- Brings cooling water down the middle of a hollow welding electrode to its cap; the water returns round the outside.
- Datum: the lower face of the electrode's holder.
- Above it the holder has a reamed hole of 5.95 mm, from 41 mm up to a water port that begins at 50.5 mm.
- Below it the electrode's bore is 10 mm. The cap's inner floor lies 161.5 mm down.
- Flow: 4 l/min at 3 bar.
- The electrode is changed often; this part stays in place.
- Yearly need: 3,000.

Drawn stainless tube, 6 mm outside with a 0.5 mm wall, only has to be sawn to length, but it must be ordered with its outside held to 6 ± 0.02 mm. Ordinary tube strays by about 0.1 mm either way, and at 5.9 mm it would drop out of the 5.95 mm hole. It doesn't rust in the water, and at the closer size it grips the hole by 0.03 to 0.07 mm, so it stays when the electrode is pulled off.

The length is 208 mm. The upper end stops at 50 mm, just short of the port. The lower end stands 3.5 mm off the cap's floor, where the gap round its mouth has 55 mm², more than the tube's own 20 mm², so it doesn't throttle the flow.

At 4 l/min the water runs down at 3.4 m/s and strikes the hottest spot first. The ring left in the 10 mm bore has 50 mm² for the way back.

The part in FreeCAD (millimetres):

```python
"""Upper feed tube. z runs up from its lower end, which lies 158 below the lower face of the electrode's holder."""

import FreeCAD as App
import Part
from FreeCAD import Vector

SHANK_TAPER, CAP_TAPER = (19, 22, 3), (15, 9, 2)  # ISO 1089 and ISO 5821: gauge diameter, length in the socket, gap to the shoulder
FEED_TUBE_D = 6
FEED_TUBE_WALL = 0.5
CAP_LENGTH = 22
MOVING_ELECTRODE_LENGTH = sum(SHANK_TAPER[1:]) + 145 + sum(CAP_TAPER[1:])
CAP_RISE = CAP_LENGTH - CAP_TAPER[1] - SHANK_TAPER[1]
UPPER_TIP = -MOVING_ELECTRODE_LENGTH - CAP_RISE  # from the lower face of the holder
FEED_SEAT, FEED_GAP = 50, 14  # depth in the holder, and from a tube's mouth to the cap's tip


def make_ring(outside, inside, length):
    return Part.makeCylinder(outside / 2, length).cut(Part.makeCylinder(inside / 2, length))


start, end = UPPER_TIP + FEED_GAP, FEED_SEAT

result = make_ring(FEED_TUBE_D, FEED_TUBE_D - 2 * FEED_TUBE_WALL, end - start)
Part.show(result)
```
